Six identical connections bring services into a solvent bench from above, so 72 a year. Each takes a 1 NPT pipe or conduit on top and a 1 NPT fitting below.

Four are fixed in the cabinet's roof, a 1.9 mm stainless sheet with its top 2,280 mm above the floor. They carry air at up to 5.5 bar, nitrogen at 4.1 bar, and pure water in and out at 4.1 bar. Plastic adapters with 14 mm of thread screw in from below.

The other two carry wiring. They are fixed on top of the stainless electrical box, at 2,247 mm, and pass freely through the roof; the installer must reach them with a wrench above it. A bushed nipple with a 23 mm bore and 18.5 mm of thread screws in from inside the box, and the wires must not catch on anything beyond it.

One coupling serves pipes and conduits if both ends are threaded alike and the middle lets wires through. I turn it from 316L bar, because pure water touches it and it is welded in place. At 72 a year a lathe with standard taps is enough.

It is 60 mm long. On the electrical box it ends at 2,307 mm, 27 mm above the roof, where a wrench can hold it. In the roof it can stand half above and half below.

Each end has 20 mm of 1 NPT thread, more than either fitting uses. A standard tap's lead takes about three threads more, 3 × 2.2 = 6.6 mm. The bore is 29 mm right through, the drill size for 1 NPT, so each tap has the 20 + 6.6 = 26.6 mm that it needs within its 30 mm half.

A web with a 25 mm bore is wider than the nipple's 23 mm, but fails twice. A 1 inch conduit is about 27 mm inside, so the web's square upper edge stands out 1 mm where the wires are pulled down past it, and can cut their insulation. And behind 20 mm of thread and 4 mm of run-out, it stops the tap with only 24 − 6.6 = 17.4 mm of full thread, less than the nipple's 18.5 mm. The 29 mm bore lies 1 mm behind the conduit's inside.

The outside is 44.5 mm, which leaves 5.5 mm of wall round the thread. At 5.5 bar the hoop stress is 0.55 × 33.4 / (2 × 5.55) = 1.7 MPa, so pressure doesn't set the wall. The outer edges have 1 mm chamfers.

CAD program (OpenSCAD, mm):

```openscad
// Roof port.

$fn = 96;

NPT_ONE = 33.4;
PORT_D = 44.5;
PORT_L = 60;
PORT_THREAD = 20;
PORT_RUNOUT = 6.6;  // a standard tap's lead, three threads

d = PORT_D;
thread = NPT_ONE;
bore = 29;  // the drill size for 1 NPT, right through

end = PORT_L / 2;
land = PORT_L / 2 - PORT_THREAD - PORT_RUNOUT;

// (radius, z) of the upper half, from the outside in
half = [
    [d / 2, end - 1],
    [d / 2 - 1, end],
    [thread / 2, end],
    [thread / 2, land],
    [bore / 2, land]
];

rotate_extrude()
    polygon(concat(
        half,
        [for (i = [len(half) - 1 : -1 : 0]) [half[i][0], -half[i][1]]]
    ));
```
